- Rear half of the insulating frame of a 690 V, 1000 A four-pole switch; 2000 a year.
- Datum: x from the middle, y rearward from the frame's front, z up from the mounting rails.
- Front half: meets it at y 100; M6 bolts at x 0, ±115, ±230 and z 36, 120, 276.
- Poles: x ±57.5 and ±172.5. Copper bars, 80 × 20, run rearward from y 132 at z 82 and from y 138 at z 182. Two M6 screws from behind hold each, 22 either side of its middle and 17.5 above it.
- A fault lifts each upper bar with 6.9 kN at y 201.5.
- Contact carriers turn on 15.8 mm stubs at y 100, z 80.
- Arc chutes, 87.2 wide, drop in from above to z 206.6; their backs lie at y 157.5.
- Chute covers: underside z 298; M4 at ±25 from each pole, y 165.
- Steel side plates at x ±243: M6 at y 171, z 20 and 260.
- The closing spring and its steel frame reach in from the front under the pole at x 57.5: 86 wide, z 10 to 58, back to y 165.
- Arc gas may leave upward only and must not reach the next pole.

The casing has to insulate four poles and also hold their bars in a fault, so I press it from SMC, a glass-filled thermoset that stays stiff when hot.

The 6.9 kN acts behind the casing, so it tips the upper bar's inner end down. With ribs bearing on the bar at y 179 and a ledge starting at y 142, the ledge takes 6.9 × 22.5 / 37 = 4.2 kN. It is therefore 26 mm deep. Channels with 0.3 mm of play grip the bar's edges, which keeps this force off the screws.

The walls between the pole chambers are 32 mm thick. They are cored from the back, which leaves about 9.7 mm each side and 10 mm between the bolt heads and the seam.

A 6 mm tongue runs unbroken up every wall and under the chambers, so gas and soot have no straight way across the seam. The seam passes through the carriers' pivots: each casing forms half of each bearing, and the stubs are simply laid in. The chute wells are open at the top, where the gas must leave.

CAD program (CadQuery, mm):

```python
"""Rear casing."""

import math
import cadquery as cq


def polar(radius, degrees):
    return radius * complex(math.cos(math.radians(degrees)), math.sin(math.radians(degrees)))


def angle(way):
    return math.degrees(math.atan2(way.imag, way.real))


BOTH, DRAFT = (-1, 1), 0.5
SHUT_OFF = 3  # draft of an edge along which the halves of a mould shut on each other
POLE_PITCH = 115
POLES = [(k - 1.5) * POLE_PITCH for k in range(4)]  # N, L1, L2, L3
CASE_HALF, CASE_BOTTOM, CASE_TOP, CASE_BACK, CASE_DEPTH = 243, 3, 306, 172, 180
SEAM = 100  # between front and rear casing
SEAM_WEB = 10
CORE_HALF = 6.5
TONGUE = 6
FLOOR_LAP = 3
WALLS = [k * POLE_PITCH for k in range(-2, 3)]
HOLLOWS = [(9, 60), (66, 107), (113, 150), (156, 200), (206, 250), (255, 299)]  # from and to in z
BAY_HALF = 45
BAY_FLOOR = 8
TUNNEL_TOP = 60
LOFT_TOP = 292
CASE_RIB = 4
ROOM_HALF = 41.5
ROOM_BACK = 164
ROOM_FLOOR = 66
WELL_HALF = 44.5
WELL_BACK = 158
WELL_FLOOR = 206
CASE_R, WELL_R = 2, 1.2  # round the floors of bays and chambers, and of the wells, which the chutes fill closely
CASE_BOLTS = [(x, z) for x in WALLS for z in (36, 120, 276)]
LID_SEAT = 298
LID_FRONT = 4
LID_HALF = 43
LID_CORNER = 16
LID_SCREWS = [(-15, 20), (15, 20), (-25, 165), (25, 165)]
INSERT_D, INSERT_L, INSERT_HEAD, SMALL_INSERT_D, SMALL_INSERT_L = 8, 12, 10, 5.6, 8  # M6 and M4
SMALL_HOLE = SMALL_INSERT_L + 2
SIDE_SCREWS, SIDE_SCREW_Y = (20, 260), 171
SIDE_HOLES = [(133, 153), (76, 151), (133, 106)]  # tapped M6: earth lead and interlock kit
SIDE_POCKET_D, SIDE_POCKET = 8, 8  # room in the casing behind each, for a screw up to M6 x 12
HOOK_POCKET = (74, 106, 221, 246)  # behind the crown of the lifting hole, for the flat hook of a lifting yoke
BAR_W = 80
BAR_T = 20
UPPER_BAR, LOWER_BAR = 138 + 182j, 132 + 82j  # middles of the inner ends
BLOCK_T = 15
REAR_SCREW = 22
BAR_PLAY, BAR_LEDGE, BAR_LEDGE_IN, BAR_GUIDE_START = 0.3, 7, 35, 4  # channels in the rear casing take the short-circuit force off the screws
BAR_BUTTRESS, BAR_PROPS, BAR_PROP_W = 26, (-35, -10, 10, 35), 6  # under the upper conductor's inner end, and ribs that bear on each conductor behind the wall
CARRIER_PIVOT = 100 + 80j
STUB_D = 16
SHAFT = 178j


def xy(place):
    return (place.real, place.imag)


def profile(*corners):
    """A face with straight sides. A corner is a place, or (place, radius)."""
    corners = [c if isinstance(c, tuple) else (c, 0) for c in corners]
    outline = cq.Workplane("XY")
    for k, (place, radius) in enumerate(corners):
        back, on = (corners[i % len(corners)][0] - place for i in (k - 1, k + 1))
        back, on = back / abs(back), on / abs(on)
        half = math.radians(abs(angle(on / back))) / 2
        reach = radius / math.tan(half)
        start = xy(place + back * reach)
        outline = outline.lineTo(*start) if k else outline.moveTo(*start)
        if radius:
            crown = place + polar(radius / math.sin(half) - radius, angle(back + on))
            outline = outline.threePointArc(xy(crown), xy(place + on * reach))
    return cq.Face.makeFromWires(outline.close().val())


def rect(a0, a1, b0, b1, radius=0):
    return profile(*[(complex(a, b), radius) for a, b in ((a0, b0), (a1, b0), (a1, b1), (a0, b1))])


def field(a, b, wide, high, radius=0):
    return rect(a - wide / 2, a + wide / 2, b - high / 2, b + high / 2, radius)


def disc(a, b, diameter):
    return cq.Face.makeFromWires(cq.Wire.makeCircle(diameter / 2, cq.Vector(a, b, 0), cq.Vector(0, 0, 1)))


def prisms(faces, plane, amount, draft):
    way = plane.zDir * amount
    return cq.Workplane("XY").newObject(
        [cq.Solid.extrudeLinear(face.moved(plane.location), way, draft) for face in faces]
    )


def along_x(faces, start, end, draft=0):
    """Extrudes faces of the side view (y, z). With draft they narrow toward the end."""
    return prisms(faces, cq.Plane.named("YZ", (start, 0, 0)), end - start, draft)


def along_y(faces, start, end, draft=0):
    """The same for faces of the front view (x, z)."""
    return prisms(faces, cq.Plane.named("XZ", (0, start, 0)), start - end, draft)


def along_z(faces, start, end, draft=0):
    """The same for faces of the plan (x, y)."""
    return prisms(faces, cq.Plane.named("XY", (0, 0, start)), end - start, draft)


def pockets(faces, mouth, floor, radius=CASE_R):
    """Drafted pockets along y, rounded at their floors."""
    return along_y(faces, mouth, floor, DRAFT).combine().faces(">Y").edges().fillet(radius).solids()


def cross_holes(holes, start, end):
    """Holes (place, diameter) along x."""
    return along_x([disc(*xy(place), diameter) for place, diameter in holes], start, end)


def lid_outline(x, play=0):
    half, front = LID_HALF + play, LID_FRONT - play
    return profile(*[complex(x + s * u, y) for s in (1, -1) for u, y in ((half - LID_CORNER, front), (half, front + LID_CORNER), (half, CASE_BACK + play))[::s]])


def casing_outline():
    return profile(complex(-CASE_HALF, CASE_BOTTOM), complex(CASE_HALF, CASE_BOTTOM), (complex(CASE_HALF, CASE_TOP), 5), (complex(-CASE_HALF, CASE_TOP), 5))


def across(places, half, low, high, radius=3):
    """The same room in each pole or wall, in the front view."""
    return [rect(x - half, x + half, low, high, radius) for x in places]


def chute_wells():
    return across(POLES, WELL_HALF, WELL_FLOOR, CASE_TOP + 5, CASE_R)


def seats_at_seam(body, lid_screws):
    """Each casing has half of the carriers' bearings, and half of the chute covers' seats with their inserts."""
    for x in POLES:
        body = body.cut(cross_holes([(CARRIER_PIVOT, STUB_D)], x - ROOM_HALF - 6, x + ROOM_HALF + 6))
    return (
        body
        .cut(along_z([lid_outline(x, 0.4) for x in POLES], CASE_TOP, LID_SEAT, 1))
        .cut(along_z([disc(x + u, y, SMALL_INSERT_D) for x in POLES for u, y in lid_screws], LID_SEAT, LID_SEAT - SMALL_HOLE))
    )


def seam_tongue(play):
    """Runs up every wall and along under the floors, unbroken round each pole."""
    half = CORE_HALF - play
    low, high = HOLLOWS[0][0] + play, HOLLOWS[-1][1] - play
    under, over = TUNNEL_TOP + play, TUNNEL_TOP + FLOOR_LAP - play
    lower = [(complex(x + u, z), radius) for x in WALLS for u, z, radius in ((-half, under, 0), (-half, low, 3), (half, low, 3), (half, under, 0))]
    upper = [(complex(x + u, z), radius) for x in WALLS[::-1] for u, z, radius in ((half, over, 0), (half, high, 3), (-half, high, 3), (-half, over, 0))]
    return profile(*lower[1:-1], *upper[1:-1])


def side_pockets(body, holes, hook_end):
    """Room behind both side plates for the tips of screws, and from the seam to hook_end for a lifting hook."""
    for s in BOTH:
        hook = rect(*sorted((s * (WALLS[-1] + CORE_HALF), s * (CASE_HALF + 5))), *HOOK_POCKET[2:])
        body = (
            body
            .cut(along_x([disc(*hole, SIDE_POCKET_D) for hole in holes], s * CASE_HALF, s * (CASE_HALF - SIDE_POCKET), DRAFT))
            .cut(along_y([hook], SEAM, hook_end, DRAFT))
        )
    return body


def lid_lugs(lid_screws):
    return across([x + u for x in POLES for u, _ in lid_screws], 6, LID_SEAT - SMALL_HOLE - 3, LID_SEAT - 1)


def bar_guides(bar, below):
    """A channel for each edge of a conductor, whose lower ledge reaches so far below it."""
    low, high, edge = bar.imag - BAR_T / 2 - BAR_PLAY, bar.imag + BAR_T / 2 + BAR_PLAY, BAR_W / 2 + BAR_PLAY
    wall, bottom, top = ROOM_HALF + 1, low - below, high + BAR_LEDGE
    channel = [(wall, bottom, 0), (wall, top, 0), (BAR_LEDGE_IN, top, 2), (BAR_LEDGE_IN, high, 0), (edge, high, 0.5), (edge, low, 0.5), (BAR_LEDGE_IN, low, 0), (BAR_LEDGE_IN, bottom, 0)]
    return [profile(*[(complex(x + s * u, z), radius) for u, z, radius in channel[::s]]) for x in POLES for s in BOTH]


def rear_screws():
    return [(x + s * REAR_SCREW, bar.imag + (BAR_T + BLOCK_T) / 2) for bar in (UPPER_BAR, LOWER_BAR) for x in POLES for s in BOTH]


bars = [(x, bar.imag) for x in POLES for bar in (LOWER_BAR, UPPER_BAR)]
ends, boss = WALLS[::4], INSERT_D / 2 + 3
end_hollows = [(SIDE_SCREWS[0] + boss, HOLLOWS[0][1]), *HOLLOWS[1:4], (HOLLOWS[4][0], SIDE_SCREWS[1] - boss), (SIDE_SCREWS[1] + boss, HOLLOWS[5][1])]

casing = (
    along_y([casing_outline()], CASE_DEPTH, SEAM, DRAFT)
    .cut(along_y([rect(POLES[0] - BAY_HALF - 2, POLES[3] + BAY_HALF + 2, -5, CASE_TOP + 5)], CASE_DEPTH, CASE_BACK, SHUT_OFF))
    # from the seam: pole chambers, chute wells and the rooms under the poles
    .cut(pockets(across(POLES, ROOM_HALF, ROOM_FLOOR, LOFT_TOP), SEAM, ROOM_BACK))
    .cut(pockets(chute_wells(), SEAM, WELL_BACK, WELL_R))
    .cut(pockets(across(POLES, BAY_HALF, BAY_FLOOR, TUNNEL_TOP), SEAM, CASE_BACK - 5))
    .union(along_y(lid_lugs(LID_SCREWS[2:]), ROOM_BACK, WELL_BACK, DRAFT))
)
for bar, below in ((LOWER_BAR, BAR_LEDGE), (UPPER_BAR, BAR_BUTTRESS)):
    casing = casing.union(along_y(bar_guides(bar, below), ROOM_BACK, bar.real + BAR_GUIDE_START, DRAFT))
casing = seats_at_seam(casing, LID_SCREWS[2:])
casing = side_pockets(casing, [hole for hole in SIDE_HOLES if hole[0] > SEAM], HOOK_POCKET[1])

casing = (
    casing
    # the tongue locates the front casing, and keeps gas and soot from crossing the seam to the next pole, the bolts or the closing spring
    .union(along_y([seam_tongue(0.1)], SEAM, SEAM - TONGUE, 1))
    # from the back: ribs, a collar round each terminal and its screws, hollow walls
    .union(along_y([field(x, z + BLOCK_T / 2, 2 * BAY_HALF + 6, BAR_T + BLOCK_T + 14, 6) for x, z in bars] + across(POLES, CASE_RIB / 2, BAY_FLOOR, LOFT_TOP, 1), CASE_BACK, CASE_DEPTH - 1, 1))
    .cut(along_y([field(x, z + BLOCK_T / 2, BAR_W + 8, BAR_T + BLOCK_T + 6, 2) for x, z in bars], CASE_DEPTH, CASE_BACK, 1))
    .union(along_y([field(x + u, z + BLOCK_T / 2, BAR_PROP_W, BAR_T + BLOCK_T + 10) for x, z in bars for u in BAR_PROPS], CASE_BACK, CASE_DEPTH - 1, 1))
)
for start, end, draft in ((ROOM_BACK, ROOM_BACK - CASE_R, -DRAFT), (ROOM_BACK, CASE_BACK, DRAFT), (CASE_DEPTH, CASE_BACK, DRAFT)):
    casing = casing.cut(along_y([field(x, z, BAR_W + 2 * BAR_PLAY, BAR_T + 2 * BAR_PLAY, 0.5) for x, z in bars], start, end, draft))
casing = (
    casing
    .cut(along_y([rect(x - CORE_HALF - 0.5, x + CORE_HALF + 0.5, *zs, 3) for x in WALLS for zs in (end_hollows if x in ends else HOLLOWS)], CASE_DEPTH, SEAM + SEAM_WEB, DRAFT))
    .cut(along_y([face for z in SIDE_SCREWS for face in across(ends, 4, z - (8 if z < SHAFT.imag else 2.5), z + 4, 2)], SEAM - TONGUE, SIDE_SCREW_Y - boss, DRAFT))
    .cut(along_y([disc(x, z, 6.8) for x, z in CASE_BOLTS], SEAM - TONGUE, SEAM + SEAM_WEB, DRAFT))
    .cut(along_y([disc(x, z, 6.8) for x, z in rear_screws()], ROOM_BACK, CASE_BACK, DRAFT))
)
# seats and inserts for the side plates
for s in BOTH:
    casing = casing.union(along_x([disc(SIDE_SCREW_Y, z, 16) for z in SIDE_SCREWS], s * (CASE_HALF - 2), s * CASE_HALF))
    for diameter, depth in ((INSERT_HEAD + 0.4, 1), (INSERT_D, INSERT_L + 3)):
        casing = casing.cut(cross_holes([(complex(SIDE_SCREW_Y, z), diameter) for z in SIDE_SCREWS], s * CASE_HALF, s * (CASE_HALF - depth)))

result = casing
```
